The hollow carrying handle of a tape feeder weighing up to 2 kg, moulded in PA6-GF30, is open at the back and needs a closure within the 2 mm between its rim and the next feeder's space. From the closure's top front corner (rearward, down), the top runs level to 71.5 mm, then falls at 15° for 84 mm and at 42° to a rear end at 175.5; the finger opening's upper edge passes (9, 16.5), (64, 16.5) and (138.5, 38), a bracket lies below 23 mm at the front and 49 mm at the rear, and 6 mm bosses with M2 inserts end at the rim at (26.5, 12), (71.5, 14.2) and (162.5, 43). Slots in the 1.7 mm top wall, 9.7 mm long at 22, 38 and 54 mm down the slope and 3.7 mm at 68, must be closed to within 1.5 mm of the rim, where keys begin, and a 4 mm upright spring, its foot at (4.5, 16.5) and its axis 4.7 mm inside the rim, needs backing, in 4,000 feeders a year.

This is a flat plate with a few features on its inside, and the operator's hand closes round it. I mould it in PA6-GF30, like the handle, so that both move alike with heat and moisture. Moulding also brings the inner features at no extra work.

The plate fills the 2 mm available and follows the handle's outline and finger opening. Its outer edges are rounded to 0.7 mm for the hand. It stops 0.2 mm short of the bracket at both ends, so it seats on the handle's rim and not on the metal.

Three M2 countersunk screws go into the bosses. Their heads sink 1.1 mm and leave nothing standing toward the next feeder.

Four tongues, 1.3 mm high, enter the slots of keys and lamp. They close the open ends and leave 0.2 mm to the keys. A fin 2.4 mm high stands behind the foot of the spring with 0.3 mm of play, so the foot cannot slip out backward.

The part in build123d (millimetres):

```python
"""Handle lid.

x runs forward, y up, and z from the outer face toward the handle, whose rim lies at z = 2.
The top front corner, from which the brief measures rearward and down, is at (-168.5, 35).
"""

from math import atan2, cos, degrees, radians, sin
from build123d import *

def polar(r, angle, about=(0, 0)):
    return about[0] + r * cos(radians(angle)), about[1] + r * sin(radians(angle))


def heading(a, b):
    return degrees(atan2(b[1] - a[1], b[0] - a[0]))


def beside(line, gap, closed=False):
    """The line that runs gap to the left of this one."""
    out = []
    for k, p in enumerate(line):
        come, go = heading(line[k - 1], p), heading(p, line[(k + 1) % len(line)])
        if not closed and k in (0, len(line) - 1):
            come = go = come if k else go
        turn = (go - come + 180) % 360 - 180
        r = max(p[2] - (gap if turn > 0 else -gap), 0.6) if turn and len(p) > 2 and p[2] else 0
        out.append((*polar(gap / cos(radians(turn / 2)), come + turn / 2 + 90, p), r))
    return out


def anticlockwise(outline):
    area = sum(a[0] * b[1] - b[0] * a[1] for a, b in zip(outline, [*outline[1:], outline[0]]))
    return list(outline) if area > 0 else list(outline)[::-1]


def band(line, width):
    """The outline of a strip along a centre line."""
    return beside(line, width / 2) + beside(line, -width / 2)[::-1]


BACK = 2  # thickness of the plate, and so the level of the handle's rim
MOULD_DRAFT = 1
CLEAR = {1.6: 1.8, 2: 2.2, 2.5: 2.7, 3: 3.2, 4: 4.3}
SUNK_HEAD = 2.24  # ISO 10642 head, in diameters
JOINT = -168
TOP = 35
COVER_GAP = 0.2
HOUSING_REAR = -344
EDGE_R = 0.7
HANDLE_WALL = 1.7
HANDLE_FRONT = JOINT - 0.5
HANDLE_POST = -177.5
GRIP_FROM = (-240, TOP)
GRIP_ANGLE = 15


def grip(along, below=0):
    """The point so far down the sloping top of the handle, and so far under it."""
    return polar(below, GRIP_ANGLE - 90, polar(-along, GRIP_ANGLE, GRIP_FROM))


HANDLE_CROWN = [(*GRIP_FROM, 20), (*grip(84), 20), (HOUSING_REAR, -7.5, 8)]
HANDLE_WINDOW = [(HANDLE_POST, 18.5, 1.5), (-232.5, 18.5, 10), (-307, -3, 11.5), (-307, -26.3, 11), (HANDLE_POST, 5, 4)]
LID_SCREWS = [(-331, -8), (-240, 20.8), (-195, 23)]
LID_EDGE = (-14, 12)  # where the lid meets the bracket at the rear and front posts
KEYS = [22, 38, 54]
KEY = 9
KEY_W = (3.5, 10)
LAMP = 68
LAMP_L = 3
TENSION_SPRING_X = -173
TENSION_SPRING_W = 6.7
TENSION_SPRING_ROOM = 2.3
HANDLE_FIN, LID_FIN = [band([(TENSION_SPRING_X, v) for v in ends], 1.2) for ends in ((18, 25), (18.8, 22))]  # they guide that spring
CUT = Mode.SUBTRACT


def profile(outline):
    corners = anticlockwise(outline)
    with BuildSketch() as sketch:
        with BuildLine():
            radii = [p[2] if len(p) > 2 else 0 for p in corners]
            if any(radii):
                FilletPolyline([p[:2] for p in corners], radius=radii, close=True)
            else:
                Polyline([p[:2] for p in corners], close=True)
        make_face()
    return sketch.sketch


def prism(shape, w0, w1, draft=0, plane=Plane.XY):
    """An outline or a sketch extruded from level w0 to w1, narrowing by draft on the way."""
    sketch = profile(shape) if isinstance(shape, list) else shape
    with BuildPart() as solid:
        extrude(sketch, abs(w1 - w0), dir=(0, 0, 1))
    pieces = [s.draft(s.faces().filter_by(Axis.Z, reverse=True), Plane.XY, draft) if draft else s for s in solid.solids()]
    return [plane.offset(w0).location * (s if w1 > w0 else s.mirror(Plane.XY)) for s in pieces]


def pad(shape, w0, w1, draft=0, plane=Plane.XY):
    add(prism(shape, w0, w1, draft, plane))


def floors(piece, w):
    return piece.faces().filter_by(Axis.Z).filter_by_position(Axis.Z, w - 0.01, w + 0.01)


def turning(section):
    """A section of (radius, z) corners revolved about z."""
    with BuildPart() as solid:
        revolve(Plane.XZ * profile(section), Axis.Z)
    return solid.part


def countersinks(places, m, w0, w1, plane=Plane.XY):
    """Clearance holes from w0 to w1, sunk at w0 for ISO 10642 heads."""
    head, hole, way = SUNK_HEAD * m / 2, CLEAR[m] / 2, 1 if w1 > w0 else -1
    tool = turning([(0, w0), (head, w0), (hole, w0 + way * (head - hole)), (hole, w1), (0, w1)])
    add([plane.location * Pos(*p) * tool for p in places], mode=CUT)


KEY_OPENINGS = [*[(along, KEY) for along in KEYS], (LAMP, LAMP_L)]

rear, front = LID_EDGE[0] + COVER_GAP, LID_EDGE[1] + COVER_GAP
with BuildPart() as lid:
    pad([(HANDLE_FRONT, front), (HANDLE_FRONT, TOP), *HANDLE_CROWN, (HOUSING_REAR, rear), (HANDLE_WINDOW[2][0], rear), *HANDLE_WINDOW[2::-1], (HANDLE_POST, front)], BACK, 0, MOULD_DRAFT)
    fillet(floors(lid, 0).edges(), EDGE_R)
    for along, length in KEY_OPENINGS:
        pad([grip(along + side * length / 2, below) for side, below in ((-1, 0.1), (1, 0.1), (1, HANDLE_WALL), (-1, HANDLE_WALL))], BACK, KEY_W[0] - 0.2)
    pad(LID_FIN, BACK, TENSION_SPRING_W - TENSION_SPRING_ROOM)
    countersinks(LID_SCREWS, 2, 0, BACK)

result = lid.part
```
